The gear in the middle of a slip clutch. Two bronze cones squeeze it from both sides, drive the shaft, and slip when a prosthetic hand is forced open.

- Datum: one end face, z = 0, on the shaft's axis. The other face is at z = 7.5 mm.
- Cones: 15° half angle, 14.2 mm across where they enter each face, 3.4 mm deep.
- The 6 mm shaft passes through without touching.
- Mating pinion: 10 teeth, module 0.5, 20°, profile shift +0.4, 7.9 mm wide, axis 11.75 mm away. Reduction 3.7:1.
- Springs press the cones together with 540 N; slip torque is 3.05 N m.
- Stiff grease throughout; nothing here can be kept dry.
- 1,000 a year are needed.

The ratio and centre distance call for 37 teeth of module 0.5, with a shift of −0.4 to match the pinion. That gives 19.1 mm over the tips and 16.85 mm at the roots.

Both faces are turned to 15° cones, which meet in the middle at 12.2 mm. There is no web, because the cones alone centre and carry the wheel. They end 0.7 mm apart, so they never touch each other as they wear in.

The rim is 1.3 mm thick under the roots at the mouth. The cones wedge it outward with about 4,000 N in all. Over a section of about 13.5 mm², that is 4,000 / 2π / 13.5 = 47 MPa of hoop stress. At slip, the teeth carry 3,050 / 9.25 = 330 N.

Teeth and cones both need a hard surface, so the wheel is 16MnCr5, turned, hobbed and case-hardened. Both cones are ground afterwards, which takes out the distortion.

CAD program (build123d, mm):

```python
"""Clutch wheel. Stock is what the grinder takes off its two cones."""

from math import acos, cos, degrees, pi, radians, sin, tan
from build123d import *

CUT = Mode.SUBTRACT


def polar(radius, angle, centre=(0, 0)):
    return centre[0] + radius * cos(radians(angle)), centre[1] + radius * sin(radians(angle))


SPUR_MODULE = 0.5
WHEEL_TEETH = 37
SHIFT = 0.4
BACKLASH = 0.05
PRESSURE_ANGLE = 20
TIP_CUT = 0.15  # modules taken off the pinions' tips, which leaves them wide enough to be case-hardened
WHEEL_W = 7.5
CONE_D = 14.2
CONE_ANGLE = 15


def half_section(points):
    """The half section (r, z) of a turned piece."""
    with BuildSketch(Plane.XZ) as sketch:
        Polygon(*points, align=None)
    return sketch.sketch


def tip_radius(module, teeth, shift):
    return module * (teeth / 2 + 1 + shift - (TIP_CUT if shift > 0 else 0))


def flank(module, teeth, shift, pressure_angle=PRESSURE_ANGLE):
    """(radius, angle from the tooth's middle) along an involute flank, root to tip."""
    pitch, pressure = module * teeth / 2, radians(pressure_angle)
    base, root, tip = pitch * cos(pressure), pitch - module * (1.25 - shift), tip_radius(module, teeth, shift)
    thick = module * (pi / 2 + 2 * shift * tan(pressure)) - BACKLASH
    involute = lambda angle: tan(angle) - angle
    half = lambda r: degrees(thick / (2 * pitch) + involute(pressure) - involute(acos(min(base / r, 1))))
    return [(r, half(r)) for r in (root + (tip - root) * k / 5 for k in range(6))]


def toothed(points, teeth):
    """A gear's section from one flank; a tooth stands on +x."""
    with BuildSketch() as sketch:
        with BuildLine():
            for k in range(teeth):
                at, step = 360 * k / teeth, 360 / teeth
                rise, fall = [polar(r, at - a) for r, a in points], [polar(r, at + a) for r, a in points[::-1]]
                Spline(*rise)
                ThreePointArc(rise[-1], polar(points[-1][0], at), fall[0])
                Spline(*fall)
                ThreePointArc(fall[-1], polar(points[0][0], at + step / 2), polar(points[0][0], at + step - points[0][1]))
        make_face()
    return sketch.sketch


def spur(module, teeth, shift):
    return toothed(flank(module, teeth, shift), teeth)


def cone_radius(depth):
    """Of a clutch cone, so deep in the wheel."""
    return CONE_D / 2 - depth * tan(radians(CONE_ANGLE))


stock = 0

mouth, waist = CONE_D / 2 - stock, cone_radius(WHEEL_W / 2) - stock
with BuildPart() as part:
    extrude(spur(SPUR_MODULE, WHEEL_TEETH, -SHIFT), WHEEL_W)
    revolve(half_section([(0, 0), (mouth, 0), (waist, WHEEL_W / 2), (mouth, WHEEL_W), (0, WHEEL_W)]), Axis.Z, mode=CUT)

result = part.part
```
